Design the main deck of a small quadcopter. It covers four arms, and the electronics stand on it. Datum: craft centre, nose towards -y.

- M3 screws come from below at (±25, ±22), (±15.25, ±15.25) and (0, 0). No spanner reaches their upper ends once the boards are in. Pull: up to 108 N each.
- M3 standoffs, 5.5 mm across flats, at (±10.5, -32), (±11, 27) and (±11, 69).
- Video transmitter, 33.5 mm square, centred at y = 48: M2 on a 25.5 mm square, or 20 mm for a smaller unit. Its underside needs air.
- The nose housing has a slot 2.8 mm high, open to the rear and closed at y = -37.3, to take the deck's front end.
- A 10 mm capacitor lies on the centre line at deck height and ends at y = -29.5, with its wires behind it.
- Arms leave at 37° from the x axis.
- 300 a year, outdoor use.

The housing's slot limits the front end to 2.8 mm, so I use 2.5 mm phenolic laminate, routed in one set-up. It does not conduct under the boards.

Since no spanner reaches the nine screws, their holes are 4.2 mm for knurled press nuts set from above. The screws then pull the nuts into the plate. At 108 N, a 5.6 mm nut bears on 10.8 mm², or 10 MPa.

The front becomes a tongue 30 mm wide ending at y = -37. A notch 11 mm wide runs back to y = -26. It clears the capacitor by 0.5 mm each side and leaves 3.5 mm behind it for the wires.

Ears cover the arms to 39 mm from the centre. Behind them the deck is 35 mm wide and ends at y = 74, leaving 3.4 mm behind the last standoff holes. Two tapered windows under the transmitter let air in, with a 6 mm web between them.

The part in build123d (millimetres):

```python
"""Rear plate."""

import math
from build123d import *

PLATE_T = 2.5
M3_HOLE = 3.2
M2_HOLE = 2.2
PRESS_NUT_HOLE = 4.2
STACK_PITCH = 30.5  # standard flight stack, M3
SMALL_STACK_PITCH = 20  # standard small stack and transmitter pattern
VTX_PITCH = 25.5  # standard video transmitter pattern, M2
ARM_SCREW = (25, 22)
FRONT_POST = (10.5, -32)
MID_POST = (11, 27)
REAR_POST = (11, 69)
ARM_ANGLE = 37
WAIST = 22
WAIST_R = 20
EAR_END = 39
DECK_HALF = 17.5
DECK_END = 74
TONGUE_HALF = 15
TONGUE_END = -37
TONGUE_NOTCH = (11, -26)  # width, and y of its end: room for the capacitor and its leads
VTX_Y = 48
CORNERS = [(1, -1), (-1, -1), (-1, 1), (1, 1)]  # front left, front right, rear right, rear left


def turned(x, y, angle):
    c, s = math.cos(math.radians(angle)), math.sin(math.radians(angle))
    return x * c - y * s, x * s + y * c


def off_arm(u, w):
    """A place on the rear left arm, as x and y."""
    return turned(u, w, ARM_ANGLE)


def four(x, y, about=0):
    return [(a * x, about + b * y) for a, b in CORNERS]


def pair(x, y):
    return [(x, y), (-x, y)]


def rounded(corners):
    """A face through corners (x, y, radius)."""
    with BuildSketch() as face:
        with BuildLine():
            FilletPolyline(*[c[:2] for c in corners], radius=[c[2] for c in corners], close=True)
        make_face()
    return face.sketch


def both_sides(corners):
    return corners + [(-x, y, r) for x, y, r in reversed(corners) if x]


STACK_HOLES = four(STACK_PITCH / 2, STACK_PITCH / 2)
ARM_HOLES = four(*ARM_SCREW)
NUT_HOLES = [*ARM_HOLES, *STACK_HOLES, (0, 0)]
POSTS = [*pair(*FRONT_POST), *pair(*MID_POST), *pair(*REAR_POST)]
VTX_HOLES = four(VTX_PITCH / 2, VTX_PITCH / 2, VTX_Y)
WAIST_CORNER = (WAIST, WAIST_R * math.tan(math.radians(45 - ARM_ANGLE / 2)), WAIST_R - 0.5)
EAR = [WAIST_CORNER, (*off_arm(EAR_END, -4.9), 3.5), (*off_arm(EAR_END, 8.6), 4.5)]  # over the rear left arm
FRONT_EAR = [(x, -y, r) for x, y, r in reversed(EAR)]
TAIL = [(DECK_HALF, DECK_END - 9, 8), (DECK_HALF - 3, DECK_END, 4), (7, DECK_END, 4), (0, DECK_END - 3, 8)]


def rear_plate_outline():
    notch = [(TONGUE_NOTCH[0] / 2, TONGUE_NOTCH[1], 2), (TONGUE_NOTCH[0] / 2, TONGUE_END, 1.5)]
    return rounded(both_sides([*notch, (TONGUE_HALF, TONGUE_END, 5), (TONGUE_HALF, -26, 2.5), *FRONT_EAR, *EAR, (DECK_HALF, 26.5, 2), *TAIL]))


def rear_plate_windows():
    """Air reaches the transmitter's underside through these."""
    return [rounded(both_sides([(6, VTX_Y + way * 14, 2), (3, VTX_Y + way * 3, 2)])) for way in (-1, 1)]


REAR_PLATE_HOLES = {PRESS_NUT_HOLE: NUT_HOLES, M3_HOLE: POSTS, M2_HOLE: [*VTX_HOLES, *four(SMALL_STACK_PITCH / 2, SMALL_STACK_PITCH / 2, VTX_Y)]}

with BuildPart() as plate:
    with BuildSketch():
        add(rear_plate_outline())
        add(rear_plate_windows(), mode=Mode.SUBTRACT)
    extrude(amount=PLATE_T)
    for d, places in REAR_PLATE_HOLES.items():
        with Locations(places):
            Hole(d / 2)

result = plate.part
```
